Two finger-pushed stems in this part steer a pump's air in a pipette controller. x runs inward from the upper trigger's face at rest, in mm; the lower valve lies 8 further in and 22 below.
- Each stem: 3x1 O-ring on a 3.1 seat at x 27, 1.5x1 ring on a 1.55 seat at x 42.1, 4.7 shank, 11 travel, greased.
- At rest the pipette is shut off and the pump open to the room. The vent closes after 0.8. Flow to the pipette starts at 1.6, grows until 8, then is free.
- The lower valve also admits a little room air while pushed.
- Return springs: 9.6 outside, 0.7 wire, seated at x 38.1.
- Three acetal hose elbows, from the left: pump inlet, pump outlet, pipette. Their plugs, 3.1 with a 3.45 band at the root, are ultrasonically welded into 3.2 sockets.
- An acetal cover with a 7.45 wide tongue is welded into the back in the same way; it closes the back and stops the stems.
- One 2.2 screw at x 46.5, 9 above the upper axis, through the circuit board into a post of the right shell. The board's near face is 8 right of the axis, the post's end 9.6.
- Two slotted ribs of the right shell, 8 and 15 below the upper axis, hold the back and its cover against the fingers' push.
- 30 kPa; 20,000 yearly.

The rings' places and the timing fix the bores. A 4.8 mm land begins at x 28.1, so the front ring stands clear at rest and closes soon after. A 3.2 mm land from x 41 to 49.6 holds the rear ring. They squeeze the rings about 0.15 and 0.17 mm. Between them a 3.7 mm relief takes the pump port, where neither ring passes in use.

Flow control is a V-groove in the small land that deepens to about 0.37 mm; past the land the bore widens and air flows freely. The lower valve has a second, shallow groove along its large land for the room air. A slot across the back, closed by the welded cover, joins both valves to the pipette port.

I mould it in acetal, which runs well against greased rings, and ream the lands for size. All ports face left, so one slide forms them. Each round front boss swells to 8.36 mm at the spring's seat and grips its end coil, 8.2 mm inside. An ear carries the screw.

The part in CadQuery (millimetres):

```python
"""Valve block."""

import cadquery as cq

DRAFT = 0.6
AIRWAY = 1.1
STAGGER = cq.Vector(8, 0, -22)  # from the fill valve to the empty valve
FLOOR = 3.1
BORE = 4.8
SHUT_BORE = 3.2
BLOCK_FRONT, SPRING_SEAT, PORT, BLOCK_BACK = 22, 38.1, 40, 55.3
VENT_LAND, SHUT_LAND = (28.1, 39.4), (41, 49.6)
METERING = [(42.9, -0.05), (50.8, 0.45)]  # place and depth of the V-groove's two ends
BLEED = [(26.5, 0.36), (39.2, 0.25)]  # likewise, past the empty valve's vent ring: it admits the air for gravity delivery
BAR, BAR_THICK, BAR_PARTING, GALLERY, COVER = 10.4, 3.8, -1.6, 7.2, 1.4
EAR, EAR_THICK = cq.Vector(46.5, 0, 9), 3  # screws the block to the right shell
TRIGGER_SPRING, SPRING_GRIP = (9.6, 0.7, SPRING_SEAT - FLOOR), 0.08  # outside, wire and fitted length; its end coils grip trigger and block
PORTS = {  # place on the valve's axis, its socket's offset, and the hose's angle from plumb
    "suction": (cq.Vector(PORT, 0, 0), 0.9, 33),
    "pressure": (cq.Vector(PORT, 0, 0) + STAGGER, 0.9, 33),
    "pipette": (cq.Vector(51.2, 0, 0), -0.9, 232),
}
PORT_FLOOR = 4
PORT_MOUTH = 7.3
PLUG = 3.2
BOARD_FACE = 8
VALVE_AXES = [cq.Vector(0, 0, 0), STAGGER]  # a point on each; both run along X


def turned(outline, at, direction=(1, 0, 0)):
    """A body of revolution from (radius, place along the axis)."""
    return (
        cq.Workplane(cq.Plane(at, direction, (0, 0, 1)))
        .polyline([(along, r) for r, along in outline])
        .close()
        .revolve(360, (0, 0), (1, 0))
    )


def airway(at, direction, root, tip):
    return turned([(0, root), (AIRWAY / 2 - 0.05, root), (AIRWAY / 2 + 0.05, tip), (0, tip)], at, direction)


def pilot(x, z, d, mouth, floor):
    outline = [(0, mouth - 1), (d / 2, mouth - 1), (d / 2, mouth), (d / 2 - 0.009 * (floor - mouth), floor), (0, floor)]
    return turned(outline, (x, 0, z), (0, 1, 0))


def bar_slab(start, end):
    """The space between two planes along the stagger, start and end behind the block's back."""
    corners = [(start, -1), (end, -1), (end, 2), (start, 2)]
    return (
        cq.Workplane("XZ")
        .polyline([(BLOCK_BACK + behind + k * STAGGER.x, k * STAGGER.z) for behind, k in corners])
        .close()
        .extrude(20, both=True)
    )


def bar(wide, start, end):
    """A slot round both valves, between two planes that lie start and end behind the block's back."""
    return (
        cq.Workplane("YZ", origin=(BLOCK_FRONT, 0, STAGGER.z / 2))
        .slot2D(abs(STAGGER.z) + wide, wide, 90)
        .extrude(BLOCK_BACK)
        .intersect(bar_slab(start, end))
    )


def valve_bores():
    """Vent mouth, vent land, a relief at the pump's port, shut-off land and chamber; a ring meets each land by a lead-in."""
    vent, shut = BORE / 2, SHUT_BORE / 2
    outline = [(0, BLOCK_FRONT), (vent + 0.42, BLOCK_FRONT), (vent + 0.35, VENT_LAND[0] - 1), *((vent, x) for x in VENT_LAND), (shut + 0.25, VENT_LAND[1] + 0.33),
               (shut + 0.25, SHUT_LAND[0] - 0.7), *((shut, x) for x in SHUT_LAND), (shut + 0.35, SHUT_LAND[1] + 1.3), (2.9, SHUT_LAND[1] + 2.2), (3, BLOCK_BACK), (0, BLOCK_BACK)]
    return [turned(outline, at) for at in VALVE_AXES]


def v_groove(at, bore, ends):
    (x0, deep0), (x1, deep1) = ends
    return (
        cq.Workplane("YZ", origin=at + cq.Vector(x0, 0, bore / 2 + deep0 - 0.7))
        .polygon(4, 1.4)
        .workplane(offset=x1 - x0)
        .moveTo(0, deep1 - deep0)
        .polygon(4, 1.4)
        .loft()
    )


def valve_grooves():
    """In each valve a groove that lets more air past the shut-off ring as it travels, and the bleed of the empty valve."""
    return [*(v_groove(at, SHUT_BORE, METERING) for at in VALVE_AXES), v_groove(STAGGER, BORE, BLEED)]


def valve_ports():
    return [airway(at, (0, -1, 0), 0, PORT_FLOOR) for at, _, _ in PORTS.values()]


grip, seat = TRIGGER_SPRING[0] / 2 - TRIGGER_SPRING[1] + SPRING_GRIP, BOARD_FACE - EAR_THICK
ear = (
    cq.Workplane("YZ", origin=(EAR.x + 6.5, 0, 0))
    .polyline([(1.5, 4.3), (3.6, 2.7), (BOARD_FACE + 0.05, EAR.z - 2.7), (BOARD_FACE + 0.05, EAR.z + 2.6), (seat - 0.06, EAR.z + 2.6), (seat - 0.06, EAR.z - 2.4)])
    .close()
    .extrude(-9.5, taper=DRAFT)
    .intersect(bar_slab(BLOCK_FRONT - BLOCK_BACK, BAR_PARTING))
    .cut(pilot(EAR.x, EAR.z, 2.5, seat, BOARD_FACE + 1))
)

block = bar(BAR, -BAR_THICK, 0).union(ear)
for at in VALVE_AXES:
    block = block.union(
        turned([(0, BLOCK_FRONT), (3.75, BLOCK_FRONT), (3.95, SPRING_SEAT - 2.2), (grip - 0.02, SPRING_SEAT - 1.2), (grip, SPRING_SEAT), (4.85, SPRING_SEAT),
                (5.05, BLOCK_BACK - 1.9), (0, BLOCK_BACK - 1.9)], at)
    )
sockets = [at + cq.Vector(shift, 0, 0) for at, shift, _ in PORTS.values()]
for at in sockets:
    block = block.union(turned([(0, 0), (2.75, 0), (2.65, PORT_MOUTH), (0, PORT_MOUTH)], at, (0, -1, 0)))
for bore in valve_bores():
    block = block.cut(bore)
block = block.cut(bar(GALLERY, COVER - BAR_THICK, 1))
for at in sockets:
    block = block.cut(turned([(0, PORT_FLOOR), (PLUG / 2, PORT_FLOOR), (PLUG / 2, PORT_MOUTH), (0, PORT_MOUTH)], at, (0, -1, 0)))
for passage in valve_grooves() + valve_ports():
    block = block.cut(passage)

result = block
```
